This is the rear of a sawing robot's forked wrist; it holds an oil bath for mitre gears and must withstand 7 kN m at peak about both the forearm axis and the bend axis, in water and slurry, 20 a year. From the crossing of these axes, a reducer flange (206 mm pilot, ten M12 on 160 mm) lies 410 mm behind; a cheek joins 162 mm to one side, with eight M16 and two 16 mm dowels on a 112 mm circle centred 222 mm behind. On the other side a gear carrier seats at 122 mm with 84 mm legs at 308 and 216 mm behind, a 150 × 16 mm bearing sits on the bend axis with its outer face at 132 mm, and a belt cover closes the case at 170 mm; on the forearm axis a 90 mm bearing sleeve is pressed in from the reducer's side, and a 42 × 12 mm ball bearing has its front face 159 mm behind, under a cap that ends at 150 mm; two belt idlers and the zeroing gauges of both axes are screwed on; the swinging housing's heel sweeps a radius of 146 mm.

Crossing bores, a closed oil room and a belt case in one piece call for a cored casting. Ductile iron takes the shock of a 7 kN m peak, and sand patterns suit 20 a year.

The cheek joint works by friction: eight M16 screws of class 12.9 at 125 kN each hold 8 × 125 × 0.15 × 0.056 = 8.4 kN m. That covers the 7 kN m about the bend axis. The same peak about the forearm axis reaches the cheek as a force on the bend axis of up to 7 / 0.286 = 24.5 kN, 222 mm ahead of the screws' centre, which adds 5.4 kN m. If both peaks meet, the joint must bear 12.4 kN m, and friction falls 4 kN m short. The dowels, which set the position, then take about 40 kN each, or 200 MPa in shear, so they must be hardened pins (ISO 8734).

The throat ends 150 mm from the bend axis, 4 mm clear of the swinging housing's heel. Two rubber pads can be screwed to its flanks as end stops, and cast bosses behind them keep their threads out of the oil. The belt case lies outside the oil room, so the belts run dry.

Two opposite plugs fill and drain the bath. The main seats have 4 mm of stock, and the bores are milled in four set-ups.

CAD program (build123d, mm):

```python
"""Wrist body."""

import math
from collections import namedtuple
from functools import cache
from build123d import *

FOREARM_LENGTH = 1525
STOCK = 4  # machining stock on castings
PILOT = 3  # depth of the recess that centres a reducer's carrier
H7 = 0.01
END_PLAY = 0.3  # behind the outer ring of a floating bearing
PITCH = {3: 0.5, 4: 0.7, 5: 0.8, 6: 1, 8: 1.25, 10: 1.5, 12: 1.75, 16: 2, 20: 2.5, 24: 3}
Reducer = namedtuple("Reducer", "flange body length step thick case_circle case_count case_screw hub hub_circle hub_count hub_screw bore ratio kg")
R4 = Reducer(280, 226, 110, 25, 25, 254, 24, 10, 206, 160, 10, 12, 70, 201, 28)
Pulley = namedtuple("Pulley", "teeth belt")  # HTD 8M
WRIST_PULLEY = Pulley(28, 20)
BELT_PITCH = 8
GAUGE_REACH = {"A1": 45, "A2": 110, "A3": 110, "A4": 20, "A5": 20, "A6": 20, "table": 133}  # from a zeroing cartridge's seat to the tip of its pin
GAUGE_GAP = 2
GAUGE_BAR = (132, 20, 12)
GAUGE_BAR_SCREWS = [(0, 0), (-24, 0)]
ARM_FRONT = 580
EXTENSION_LENGTH = 485
WRIST_REAR = ARM_FRONT + EXTENSION_LENGTH + R4.thick + R4.step - FOREARM_LENGTH
WRIST = [  # x, y from, y to, half width, fullness
    (WRIST_REAR - PILOT - STOCK, -113, 113, 113, 0), (-375, -120, 114, 113, 0), (-310, -168, 118, 112, 0.15), (-240, -190, 122, 110, 0.35), (-135, -196, 122, 106, 0.45)]
WRIST_THROAT = [(-150, 0), (-151, 32), (-165, 52), (-208, 84), (-300, 231)]  # room for the swing housing
A5_LAY_X, A6_LAY_X, WRIST_WALL = -308, -216, 15
A5_FACE_Y = -165
BELT_CASE_UNDER = 112
BELT_FLOOR = 122
BELT_CASE_RIM = 170
BELT_CASE_D, BELT_ROOM_D, BELT_BASE = (130, 236), (102, 204), 134  # at the root and at the bend axis
SWING_TOP = 106
BEVEL_BORE = 84
Seat = namedtuple("Seat", "plane d height lead length", defaults=(0, 0))  # a milled round or slot standing on its plane; lead: height of the chamfered mouth
Holes = namedtuple("Holes", "plane points d depth kind", defaults=("through",))  # through, blind, tap, tap through, tap fine, ream, ream through, counterbore, pointed
WAYS = {"+X": (1, 0, 0), "-X": (-1, 0, 0), "+Y": (0, 1, 0), "-Y": (0, -1, 0), "+Z": (0, 0, 1), "-Z": (0, 0, -1)}
CENTRE = [(0, 0)]


def facing(way, x=0, y=0, z=0):
    return Plane((x, y, z), x_dir=(0, 1, 0) if "X" in way else (1, 0, 0), z_dir=WAYS[way])


def flipped(plane):
    return Plane(plane.origin, x_dir=plane.x_dir, z_dir=-plane.z_dir)


def polar(r, angle, about=(0, 0)):
    return about[0] + r * math.cos(math.radians(angle)), about[1] + r * math.sin(math.radians(angle))


def circle_of(d, count, start=None):
    return [polar(d / 2, (180 / count if start is None else start) + 360 * k / count) for k in range(count)]


def drilled_depth(holes):
    return holes.depth + (3 * PITCH[holes.d] if holes.kind == "tap" else 0)


def chamfered(profile, size):
    """An anticlockwise profile of (radius, z) with its square outside corners broken."""
    out = []
    for a, b, c in zip(profile[-1:] + profile, profile, profile[1:] + profile[:1]):
        u, v = Vector(b) - Vector(a), Vector(c) - Vector(b)
        if size and b[0] > 0 and u.normalized().cross(v.normalized()).Z > 0.99 and min(u.length, v.length) > 2.2 * size:
            out += [tuple(Vector(b) - u.normalized() * size)[:2], tuple(Vector(b) + v.normalized() * size)[:2]]
        else:
            out.append(b)
    return out


def outline(points, plane=Plane.XY):
    """A polygon; a third figure at a corner is its radius."""
    if sum(a[0] * b[1] - a[1] * b[0] for a, b in zip(points, points[1:] + points[:1])) < 0:
        points = points[::-1]
    with BuildSketch(plane) as sketch:
        Polygon(*[p[:2] for p in points], align=None)
        for p in points:
            if len(p) > 2:
                fillet(sketch.vertices().sort_by_distance((p[0], p[1], 0))[0], p[2])
    return sketch.sketch


def pear(a, d_a, b, d_b, plane=Plane.XY):
    """Two circles on the x axis, a before b, and their tangents."""
    angle = 90 + math.degrees(math.asin((d_b - d_a) / 2 / (b - a)))
    with BuildSketch(plane) as sketch:
        with BuildLine():
            front = ThreePointArc(*[polar(d_b / 2, t, (b, 0)) for t in (-angle, 0, angle)])
            rear = ThreePointArc(*[polar(d_a / 2, t, (a, 0)) for t in (angle, 180, -angle)])
            Line(front @ 1, rear @ 0)
            Line(rear @ 1, front @ 0)
        make_face()
    return sketch.sketch


def turned(profile, plane=Plane.XY, lead=0, mode=Mode.ADD):
    section = Plane(plane.origin, x_dir=plane.x_dir, z_dir=-plane.y_dir)
    revolve(outline(chamfered(profile, lead) if lead else profile, section), Axis(plane.origin, plane.z_dir), mode=mode)


def disc(plane, d, height, points=CENTRE, bore=0, taper=0, mode=Mode.ADD):
    with BuildSketch(plane) as sketch:
        with Locations(*points):
            Circle(d / 2)
            if bore:
                Circle(bore / 2, mode=Mode.SUBTRACT)
    extrude(sketch.sketch, height, taper=taper, mode=mode)


def slab(plane, width, depth, height, radius=0, points=CENTRE, taper=0, mode=Mode.ADD):
    with BuildSketch(plane) as sketch:
        with Locations(*points):
            RectangleRounded(width, depth, radius) if radius else Rectangle(width, depth)
    extrude(sketch.sketch, height, taper=taper, mode=mode)


def machine(features):
    """Cuts seats and holes. Threads are drawn at their major diameter."""
    for f in features:
        if isinstance(f, Holes) and (f.kind == "pointed" or f.kind == "ream" and f.d > 25):
            turned([(0, -f.depth - 0.3 * f.d), (f.d / 2, -f.depth), (f.d / 2, 1), (0, 1)], f.plane, mode=Mode.SUBTRACT)
        elif isinstance(f, Holes):
            disc(f.plane.offset(0.5), f.d, -f.depth - 0.5, f.points, mode=Mode.SUBTRACT)
            if f.kind == "tap":
                disc(f.plane, f.d - PITCH[f.d], -drilled_depth(f), f.points, mode=Mode.SUBTRACT)
        elif f.length:
            extrude(pear(-f.length / 2, f.d, f.length / 2, f.d, f.plane), f.height, dir=f.plane.z_dir, mode=Mode.SUBTRACT)
        elif f.lead:
            r = f.d / 2
            turned([(0, 0), (r, 0), (r, f.lead - 1), (r + 1.5, f.lead + 0.5), (0, f.lead + 0.5)], f.plane, mode=Mode.SUBTRACT)
        else:
            disc(f.plane, f.d, f.height, mode=Mode.SUBTRACT)


def bore(mouth, d, depth):
    """A fitting bore with a lead-in, measured down from its mouth."""
    return Seat(mouth.offset(-depth), d, depth, depth)


ROUND_QUARTER = [(1, 0), (1, 0.33), (0.866, 0.632), (0.632, 0.866), (0.33, 1), (0, 1)]
SQUARE_QUARTER = [(1, 0), (1, 0.8), (1, 1), (1, 1), (0.9, 1), (0, 1)]
DRAFT = 3


def quarter(plane, middle, parting, half, high, full):
    """A quarter of a section, from its parting line to its crown. full: 0 an ellipse, 1 nearly square."""
    lean = math.copysign(math.tan(math.radians(DRAFT)) * high * min(1, 3 * full), half)
    shape = [(a + (c - a) * full, b + (d - b) * full) for (a, b), (c, d) in zip(ROUND_QUARTER, SQUARE_QUARTER)]
    return Edge.make_bezier(*[plane.from_local_coords((middle + u * (half - lean * v), parting + v * high)) for u, v in shape])


def section(plane, u0, u1, v0, v1, parting, full_above, full_below, sides=(1, -1)):
    middle, half = (u0 + u1) / 2, (u1 - u0) / 2
    edges = [quarter(plane, middle, parting, s * half, v - parting, full) for s in sides for v, full in ((v1, full_above), (v0, full_below))[::s]]
    if len(sides) == 1:
        edges.append(Edge.make_line(plane.from_local_coords((middle, v0)), plane.from_local_coords((middle, v1))))
    return Face(Wire(edges))


def evenly(rows, count=14, level_ends=False):
    """Rows at even steps, on curves through the given ones that never overshoot them."""
    steps = [math.hypot(b[0] - a[0], max(abs(v - u) for u, v in zip(a[1:], b[1:]))) for a, b in zip(rows, rows[1:])]
    rates = [[(v - u) / h for u, v in zip(a, b)] for a, b, h in zip(rows, rows[1:], steps)]
    ends = [[r[0]] + [0 if level_ends else v for v in r[1:]] for r in (rates[0], rates[-1])]
    slopes = [ends[0], *([2 * p * q / (p + q) if p * q > 0 else 0 for p, q in zip(a, b)] for a, b in zip(rates, rates[1:])), ends[1]]
    out = []
    for i in range(count):
        s, k = i * sum(steps) / (count - 1), 0
        while k < len(steps) - 1 and s > steps[k]:
            s, k = s - steps[k], k + 1
        t, h = s / steps[k], steps[k]
        out.append([(1 + 2 * t) * (1 - t) ** 2 * a + t * (1 - t) ** 2 * h * p + t * t * (3 - 2 * t) * b + t * t * (t - 1) * h * q
                    for a, b, p, q in zip(rows[k], rows[k + 1], slopes[k], slopes[k + 1])])
    return out


def hub_seat(r, output, face_d):
    floor = flipped(output)
    return [Seat(floor.offset(PILOT), face_d, STOCK + 2), bore(floor.offset(PILOT), r.hub, PILOT)]


def hub_points(r):
    return circle_of(r.hub_circle, r.hub_count)


def gauge_seat(plane, wall):
    """For a zeroing cartridge, whose sprung pin goes through the wall and finds the notch on the joint's other link"""
    if wall <= 20:
        return [Holes(plane, CENTRE, 8, wall, "tap through")]
    return [Holes(flipped(plane).offset(wall), CENTRE, 13, wall - 14, "pointed"), Holes(plane, CENTRE, 8, 15, "tap through")]


A4_GAUGE_X = WRIST_REAR + 12
NOSE_CAP_T, NOSE_BEARING = 9, (20, 42, 12)
A6_NOSE_X = WRIST_THROAT[0][0] - NOSE_CAP_T  # front of the ball bearing that locates the inner shaft, beyond its gear
A4_OUTPUT = facing("+X", WRIST_REAR)
LAY_X = (A5_LAY_X + A6_LAY_X) / 2
LAY_SPAN = A6_LAY_X - A5_LAY_X
CHEEK_JOINT = facing("-Y", y=A5_FACE_Y + PILOT)
CHEEK_RING = [(x - 222, z) for x, z in circle_of(112, 10)]  # eight M16 of class 12.9 hold 8,400 N m by friction alone
CHEEK_PINS = CHEEK_RING[2::5]
CHEEK_SCREWS = [p for p in CHEEK_RING if p not in CHEEK_PINS]
CHEEK_SEAT = Seat(facing("-Y", -210, A5_FACE_Y + PILOT), 260, STOCK + 2)
CARRIER_SCREWS = [(LAY_X, 37), (LAY_X, -37)]
BELT_COVER_SCREWS = [(A5_LAY_X - 58, 0), *[polar(110, a) for a in (-95, -35, 35, 95)], *[(x, s * z) for x, z in ((-290, 62), (-220, 74), (-150, 86), (-80, 98)) for s in (1, -1)]]
IDLER, TENSIONER_THROW = Pulley(24, WRIST_PULLEY.belt - 1), 6  # toothed, and inside the belt, which is never bent backward
TENSIONER_Z = (WRIST_PULLEY.teeth - IDLER.teeth) * BELT_PITCH / math.pi / 2 + TENSIONER_THROW
TENSIONERS = [facing("+Y", -140, BELT_FLOOR + 2, TENSIONER_Z), facing("+Y", -91, BELT_BASE - 2, -TENSIONER_Z)]
NOSE_FACE, NOSE_SCREWS = facing("+X", A6_NOSE_X), circle_of(56, 4)
WRIST_PLUGS = [Holes(facing(way, -290).offset(111.2), CENTRE, 16, 18, "tap fine") for way in ("+Z", "-Z")]  # fill and drain of the mitre gears' oil bath
A4_GAUGE_PAD = Plane((A4_GAUGE_X, 0, GAUGE_BAR[2] - R4.flange / 2 - GAUGE_GAP - GAUGE_REACH["A4"]), x_dir=(-1, 0, 0), z_dir=(0, 0, -1))
A5_GAUGE_X, A5_GAUGE_Z = polar(132, -60)
A5_GAUGE = facing("+Y", A5_GAUGE_X, SWING_TOP + GAUGE_REACH["A5"], A5_GAUGE_Z)
A5_GAUGE_EAR = A5_GAUGE.origin.Y - BELT_CASE_UNDER
A5_BUFFER_BOSS = (24, 16)
A5_BUFFER_FACES = [Plane((-189, 0, s * 69.9), x_dir=(0, 1, 0), z_dir=(32, 0, s * 43)) for s in (1, -1)]
WRIST_CUTS = [*hub_seat(R4, A4_OUTPUT, 240), Seat(flipped(A4_OUTPUT).offset(-6), 105, 6), bore(flipped(A4_OUTPUT).offset(-6), 90, 32),
              Holes(flipped(A4_OUTPUT), hub_points(R4), R4.hub_screw, 23, "tap"),
              CHEEK_SEAT, Holes(CHEEK_JOINT, CHEEK_SCREWS, 16, 27, "tap"), Holes(CHEEK_JOINT, CHEEK_PINS, 16, 20, "ream"),
              Seat(facing("+Y", A5_LAY_X / 2, BELT_CASE_RIM), 250, STOCK + 2, 0, -A5_LAY_X), Holes(facing("+Y", y=BELT_CASE_RIM), BELT_COVER_SCREWS, 6, 14, "tap"),
              Seat(facing("+Y", LAY_X, BELT_FLOOR), 98, STOCK + 2, 0, LAY_SPAN), Holes(facing("+Y", y=BELT_FLOOR), CARRIER_SCREWS, 8, 18, "tap"),
              *[bore(facing("+Y", x, BELT_FLOOR), BEVEL_BORE, 38) for x in (A5_LAY_X, A6_LAY_X)],
              Seat(facing("+Y", y=BELT_BASE - 2), 184, STOCK + 2), bore(facing("+Y", y=BELT_BASE - 2), 150 + 2 * H7, 16 + END_PLAY),
              *[f for seat in TENSIONERS for f in (Seat(seat, 30, STOCK + 1), Holes(seat, CENTRE, 8, seat.origin.Y - BELT_CASE_UNDER, "tap through"))],
              Seat(NOSE_FACE, 72, NOSE_CAP_T + 1), bore(NOSE_FACE, NOSE_BEARING[1] + H7, NOSE_BEARING[2]), Seat(NOSE_FACE.offset(-16), 36, 5), Holes(NOSE_FACE, NOSE_SCREWS, 4, 9, "tap"),
              *WRIST_PLUGS, Holes(A4_GAUGE_PAD, GAUGE_BAR_SCREWS, 6, 15, "tap"), *gauge_seat(A5_GAUGE, A5_GAUGE_EAR),
              *[Holes(face, CENTRE, 6, 8, "tap") for face in A5_BUFFER_FACES]]


def throat(shift, y0, y1):
    side = [(x - shift, z) for x, z in WRIST_THROAT[1:]] + [(200, WRIST_THROAT[-1][1])]
    extrude(outline([(WRIST_THROAT[0][0] - shift, 0), *side, *[(x, -z) for x, z in side[::-1]]], facing("+Y", y=y0)), y1 - y0, mode=Mode.SUBTRACT)


def wrist_loft(rows):
    loft([section(facing("+X", x), y0, y1, -half, half, 0, full, full) for x, y0, y1, half, full in evenly(rows, 10)])


@cache
def wrist_body_outside():
    with BuildPart() as part:
        wrist_loft(WRIST)
        extrude(pear(A5_LAY_X, BELT_CASE_D[0], 0, BELT_CASE_D[1], facing("+Y", y=50)), BELT_CASE_RIM + STOCK - 50, dir=(0, 1, 0))
        throat(0, -250, BELT_CASE_UNDER)
        extrude(pear(-20, 40, 0, 26, A5_GAUGE.rotated((0, 60, 0))), A5_GAUGE_EAR, dir=(0, -1, 0))
        slab(flipped(A4_GAUGE_PAD), 44, 22, 45, 6, [(GAUGE_BAR_SCREWS[1][0] / 2, 0)], taper=-DRAFT)
        disc(CHEEK_SEAT.plane.offset(STOCK), CHEEK_SEAT.d + 40, 40, mode=Mode.SUBTRACT)
    return part.part


@cache
def wrist_body_room():
    with BuildPart() as part:
        wrist_loft([(WRIST_REAR + 34, -92, 86, 92, 0.1), (-310, -118, 88, 95, 0.2), (-240, -120, 88, 94, 0.4), (-140, -120, 88, 90, 0.5)])
        throat(WRIST_WALL + 4, -250, 150)
        disc(NOSE_FACE.offset(-15), 80, 20, mode=Mode.SUBTRACT)
        for face in A5_BUFFER_FACES:
            disc(flipped(face), *A5_BUFFER_BOSS, taper=DRAFT, mode=Mode.SUBTRACT)
        disc(facing("+X", WRIST_REAR - 20), 82, 70)
        extrude(pear(A5_LAY_X, BELT_ROOM_D[0], 0, BELT_ROOM_D[1], facing("+Y", y=BELT_FLOOR + STOCK)), 60, dir=(0, 1, 0))
        disc(facing("+Y", y=BELT_FLOOR), 176, BELT_BASE - BELT_FLOOR + 2, mode=Mode.SUBTRACT)
        disc(TENSIONERS[1].offset(STOCK), 28, -14, mode=Mode.SUBTRACT)
        disc(facing("+Y", y=BELT_CASE_UNDER - 5), 141, 40)
        disc(facing("+Y", y=60), BEVEL_BORE - 2 * STOCK, 75, [(A5_LAY_X, 0), (A6_LAY_X, 0)])
        extrude(pear(A5_LAY_X, 90, A6_LAY_X, 90, facing("+Y", y=40)), 46, dir=(0, 1, 0))
    return part.part


with BuildPart() as part:
    add(wrist_body_outside())
    add(wrist_body_room(), mode=Mode.SUBTRACT)
    machine(WRIST_CUTS)

result = part.part
```
